A robot's body stands above its base on four posts, so that a lidar can look out between the two. Design the front post: 2,000 a year, placed 146 mm to each side and 133 mm ahead of the robot's centre. It fills the 56 mm between the base's 5 mm plate and the body's 4 mm plate, and passes through plastic covers that are cut to suit it. The lidar is 151 mm away, so every millimetre of width costs some sight. Lifting the robot by its body pulls the post with about 110 N; a shove at shoulder height gives about 130 N up or down and 25 N sideways. It must not work loose, and it must not turn on its seat.

A single central screw would let the post turn and rock, so each end has two M4 screws, 24 mm apart. They set the diameter: each thread needs metal round it, and at 12 mm from the axis a 32 mm post leaves 2 mm outside it. The post then hides about 12 degrees of the lidar's view, which I accept for a firm foot.

Nothing is needed in the middle, so the stock is thick 6061-T6 tube with a 16 mm bore. The screws sit halfway through its 8 mm wall. The tube is faced to 56 mm on a lathe and tapped 14 mm deep at both ends, and its edges are chamfered 0.5 mm.

The loads are small for the section: 130 N over some 600 mm² of tube is about 0.2 MPa.

The model, in build123d:

```python
"""Slot post."""

from build123d import *

ON = (Align.CENTER, Align.CENTER, Align.MIN)
UNDER = (Align.CENTER, Align.CENTER, Align.MAX)
base_plate_z = 171
base_plate_t = 5
base_plate_top = base_plate_z + base_plate_t
slot_post_size = (32, 16, 12)  # outside, bore and the screws' radius
body_plate_z = 232
post_length = body_plate_z - base_plate_top


def tube(outer_d, inner_d, length):
    with BuildPart() as piece:
        with BuildSketch():
            Circle(outer_d / 2)
            Circle(inner_d / 2, mode=Mode.SUBTRACT)
        extrude(amount=length)
    return piece.part


post_tap_depth = 14


def hollow_post(d, bore, screw_r):
    with BuildPart() as post:
        add(tube(d, bore, post_length))
        chamfer(post.edges().filter_by(GeomType.CIRCLE), 0.5)
        for z, align in ((0, ON), (post_length, UNDER)):
            with Locations((0, -screw_r, z), (0, screw_r, z)):
                Cylinder(4 / 2, post_tap_depth, align=align, mode=Mode.SUBTRACT)
    return post.part


result = hollow_post(*slot_post_size)
```
